The handle of a trolley ends in two open stainless tubes, 25 mm outside and 1.5 mm in the wall. Each needs an end piece that closes the tube and gives a brace something to screw into: an M6 screw crosses the tube's axis 10 mm from the end and reaches 18 mm in from the outer face. Someone pushing at one end of the handle can put nearly 200 N through this joint. The end is within reach of hands, so it must not be sharp. 300 pieces a year.

A 1.5 mm wall is too thin for a useful M6 thread, so the thread goes into a solid plug. I turn it from 6061 aluminium, which is light and does not rust.

The shank is 21.7 mm in a 22 mm bore, so it slides in by hand. The M6 hole runs right across it, 10 mm from the shoulder. About 16 mm of the screw engages, which is ample in aluminium for 200 N.

The shank is 26 mm long. That leaves room for a small M3 thread 19 mm from the shoulder, at right angles to the first. A screw through the tube wall there holds the bung, with its M6 hole lined up, before the brace is fitted.

The head has the tube's 25 mm diameter and is 5 mm thick, with a 4 mm radius for the hands.

The model, in CadQuery:

```python
"""Tube bung."""

import cadquery as cq

THREAD = {3: 0.5, 4: 0.7, 5: 0.8, 6: 1, 8: 1.25, 10: 1.5}
CORE = {3: 2.5, 4: 3.3, 5: 4.2, 6: 5, 8: 6.8, 10: 8.5}
TUBE_D = 25
TIP_SCREW = 19
TIP_BOLT = 10
BUNG_D, BUNG_L, BUNG_HEAD, BUNG_THREAD = 21.7, 26, 5, 8


def drill(plane, place, d, depth):
    return cq.Workplane(plane, origin=place).circle(d / 2).extrude(depth)


def tap(plane, place, m, depth):
    """Blind threads, drilled three pitches deeper."""
    return drill(plane, place, m, depth).union(
        drill(plane, place, CORE[m], depth + 3 * THREAD[m])
    )


head = (
    cq.Workplane("XY")
    .circle(TUBE_D / 2)
    .extrude(-BUNG_HEAD)
    .faces("<Z")
    .edges()
    .fillet(BUNG_HEAD - 1)
)
plug = (
    cq.Workplane("XY")
    .circle(BUNG_D / 2)
    .extrude(BUNG_L)
    .faces(">Z")
    .edges()
    .chamfer(1)
)

result = (
    head.union(plug)
    .cut(drill("YZ", (-TUBE_D / 2, 0, TIP_BOLT), 6, TUBE_D))  # M6
    .cut(tap("XZ", (0, BUNG_D / 2, TIP_SCREW), 3, BUNG_THREAD))
)
```
